- Front support of a floor robot: it rolls behind a free swivel and must turn easily on the spot.
- Axle: steel pin, 3 mm across and 32 long, grooved at its middle so that it bites there. It lies in two 3.2 mm eyes of an acetal fork.
- The axle is 12.5 mm above the floor.
- Fork: centring ribs 23.6 apart. From the axle there are 13.2 mm of room ahead and 14.5 above.
- Load: normally a few newtons; 38 N when the full robot is set down on it.
- Speed: 0.3 m/s, about 230 rpm.
- Hard floors that must not be marked, with hair, grit and water.
- 60,000 pieces a year.

The axle height fixes the diameter at 25 mm. I make the roller a barrel, 23 mm wide, that falls to 20.6 mm across at its ends. It then touches a hard floor near its crown only, so it scrubs little when the castor swings round. The width leaves 0.3 mm to each rib.

Acetal slides well and ignores water. A solid barrel would sink as it cools, so I core a deep ring pocket from each end. That leaves a 2 mm web in the middle between hub and rim.

The mould parts at the crown, the largest diameter, and both halves draw along the axle.

The bore is 2.94 mm over its middle 5.8 mm and opens to 3.2 mm at the ends. It grips the pin where the grooves bite, so the pin turns with the roller and runs in the fork's eyes.

CAD program (CadQuery, mm):

```python
"""Castor roller."""

import math
import cadquery as cq

COVE_L = 1
CASTOR_R = 12.5
CASTOR_W = 23
CROWN_R = 9

half = CASTOR_W / 2

# the crown's arc runs tangent into the two sloping flanks
tip = CASTOR_R + 0.2
slope = math.atan2(tip - (CASTOR_R - 2.2), half)
run = CROWN_R * math.tan(slope)
crown_x = tip - run * math.sin(slope)
crown_z = run * math.cos(slope)
crown_top = tip - CROWN_R * (1 / math.cos(slope) - 1)

roller = (
    cq.Workplane("XZ")
    .moveTo(1.47, -2.9)
    .lineTo(1.6, -half)
    .lineTo(CASTOR_R - 2.2, -half)
    .lineTo(crown_x, -crown_z)
    .threePointArc((crown_top, 0), (crown_x, crown_z))
    .lineTo(CASTOR_R - 2.2, half)
    .lineTo(1.6, half)
    .lineTo(1.47, 2.9)
    .close()
    .revolve(360, (0, 0, 0), (0, 1, 0))
    .faces("<Z or >Z")
    .edges(cq.selectors.RadiusNthSelector(-1))
    .fillet(1)
)

groove = (
    cq.Workplane("XZ")
    .polyline([(3.2, 12), (8.8, 12), (8.65, 1), (3.4, 1)])
    .close()
    .revolve(360, (0, 0, 0), (0, 1, 0))
    .faces("<Z")
    .edges()
    .fillet(COVE_L)
)

result = roller.cut(groove).cut(groove.mirror("XY"))
```
